- Mast of a slewing robot: it guides a lifting carriage and hides the cables.
- Datum: slew axis and floor. It stands on a flange at 340 mm.
- Front: two welded rail bars, outer edges 106 mm either side of centre; M12 limit switches at y = -35, heights 581 and 2,744.
- The carriage's top edge rises to 2,740 mm; the cover above it needs 245 mm more.
- Loads: 2.2 kN m of bending, entering as high as 2,570 mm, and 1.6 kN m of twist, 3.5 at an end stop. The tube's bending may lower the arm's end, 1.9 m out, by 1 mm.
- Rear: hand access to the cables around 500 mm high.
- Right side: 46 mm cable exit at 1,468. Left side: M25 gland at 860.
- Also on the right: four M6 screws of the cable chain's bracket, at 1,447 and 1,528, and a covered 65 mm port at 1,975. On the left: two M10 x 1 grease nipples at 420 and two M6 earth screws at 1,975. On the rear: a nameplate at 682.
- 120 a year.

Stiffness and the width of the front wall set the section. The rail bars need flat wall out to 106 mm. A 250 mm square tube with 12 mm corners is flat to 113.

With a 6 mm wall, I is 57 million mm⁴. The tilt at 2,570 mm is 2.2 kN m x 2.23 m / EI = 0.4 mrad, which is 0.8 mm at the arm's end. Bending stress is only about 5 MPa.

The top is at 2,740 + 245 = 2,985 mm, so the tube is 2,645 mm long. It is sawn from cold-formed hollow section in S235 and drilled in a jig.

Hand access is one round 120 mm hole at 500 mm. It can be cut like the other holes, and leaves more of the rear wall than one long slot. An 85 mm hole would be too small: a large palm is about 95 mm wide even without the thumb, 10 mm more than the hole. Through 120 mm the hand passes with its thumb folded in, and the hole fits between the cover screws. Bending stress in the wall beside it is about 7 MPa, still low. The 6 mm wall also takes the threads for switches, glands and covers directly.

CAD program (CadQuery, mm):

```python
"""Column tube."""

import cadquery as cq


def corners(width, height, x=0, y=0):
    """The four corners of a rectangle about x, y."""
    return [(x + i * width / 2, y + j * height / 2) for i, j in ((-1, -1), (1, -1), (1, 1), (-1, 1))]


ARM_Z = 1665
LIFT_DOWN, LIFT_UP = 770, 1030
GREASE_M = 10
FLOOR_T = 20
PEDESTAL_H = 215
SEAT_T = 20
FACED = 2
SEAT_Z = FLOOR_T + PEDESTAL_H
SWITCH_D = 12
RING_H = 60
RING_STEP = 10
RING_Z = SEAT_Z + SEAT_T - FACED
FOOT_T = 20
FOOT_SPIGOT = 3
RACE_NIPPLES = [(45, 420), (-45, 420)]
FOOT_Z = RING_Z + RING_STEP + RING_H - FOOT_SPIGOT + FOOT_T  # top of the foot flange
COLUMN, COLUMN_T, COLUMN_TOP = 250, 6, 2985  # wall and height
HALF = COLUMN / 2
HATCH_Z = 500
HATCH_SCREWS = corners(118, 212)
NAMEPLATE_Z = 682
NAMEPLATE_SCREWS = corners(103, 78)
PORT_Z = 1975
PORT_SCREWS = corners(68, 114)
COLUMN_BONDS = [(x, PORT_Z) for x in (-12, 12)]  # earth screws inside the wall that faces the port
HAND_HOLE, PORT_HOLE = 120, 65  # behind the covers; a large palm is 95 wide without the thumb
SLEW_LEADS_Z = 860
HARNESS_HOLE = 46
LEAD_GLAND = dict(m=25, flats=32, high=20, bore=21)  # grips the slew motor's leads
TRIP = 4
LIMIT_Y = -35
CARRIAGE_LOW = -310
CARRIAGE_HIGH = 45
LIFT_ENDS = (ARM_Z + CARRIAGE_LOW - LIFT_DOWN, ARM_Z + CARRIAGE_HIGH + LIFT_UP)  # the carriage's lower edge at its lowest, its upper edge at its highest
LIMITS = [(LIMIT_Y, LIFT_ENDS[0] - TRIP), (LIMIT_Y, LIFT_ENDS[1] + TRIP)]
CHAIN_START = (-8, 1566)
BRACKET_Y = -267
BRACKET_SCREW_X = 45
COLUMN_BRACKET = dict(depth=-BRACKET_Y - HALF, high=105, top=1540, screws=(12, 93), m=6, rear=False)
COLUMN_HARNESS_Z = 1468


def moved(points, x=0, y=0):
    return [(a + x, b + y) for a, b in points]


def holes(angle, distance, points, d, depth):
    """Cutters for an upright face that looks toward that angle; its y is the height."""
    return (
        cq.Workplane("YZ")
        .workplane(offset=distance)
        .pushPoints(points)
        .circle(d / 2)
        .extrude(-depth)
        .rotate((0, 0, 0), (0, 0, 1), angle)
    )


def box_section(z, width, height, thick, length):
    """Cold-formed hollow section, EN 10219."""
    plane = cq.Workplane("XY").workplane(offset=z)
    outer = plane.rect(width, height).extrude(length).edges("|Z").fillet(2 * thick)
    inner = plane.rect(width - 2 * thick, height - 2 * thick).extrude(length).edges("|Z").fillet(thick)
    return outer.cut(inner)


def bracket_screws(bracket, x):
    low = bracket["top"] - bracket["high"]
    return [(x + s * BRACKET_SCREW_X, low + z) for s in (-1, 1) for z in bracket["screws"]]


COLUMN_WALLS = {
    180: ([([(0, HATCH_Z)], HAND_HOLE)], [(moved(HATCH_SCREWS, 0, HATCH_Z), 5), (moved(NAMEPLATE_SCREWS, 0, NAMEPLATE_Z), 3)]),
    90: ([], [(COLUMN_BONDS, 6)]),
    270: ([([(0, PORT_Z)], PORT_HOLE), ([(CHAIN_START[0], COLUMN_HARNESS_Z)], HARNESS_HOLE)], [(moved(PORT_SCREWS, 0, PORT_Z), 5), (bracket_screws(COLUMN_BRACKET, CHAIN_START[0]), COLUMN_BRACKET["m"])]),
}

tube = box_section(FOOT_Z, COLUMN, COLUMN, COLUMN_T, COLUMN_TOP - FOOT_Z)
for angle, (openings, threads) in COLUMN_WALLS.items():
    for points, d in openings + threads:
        tube = tube.cut(holes(angle, HALF, points, d, COLUMN_T))
tube = (
    tube.cut(holes(0, HALF, LIMITS, SWITCH_D, COLUMN_T))
    .cut(holes(90, HALF, [(0, SLEW_LEADS_Z)], LEAD_GLAND["m"], COLUMN_T))
    .cut(holes(90, HALF, RACE_NIPPLES, GREASE_M, COLUMN_T))
)

result = tube
```
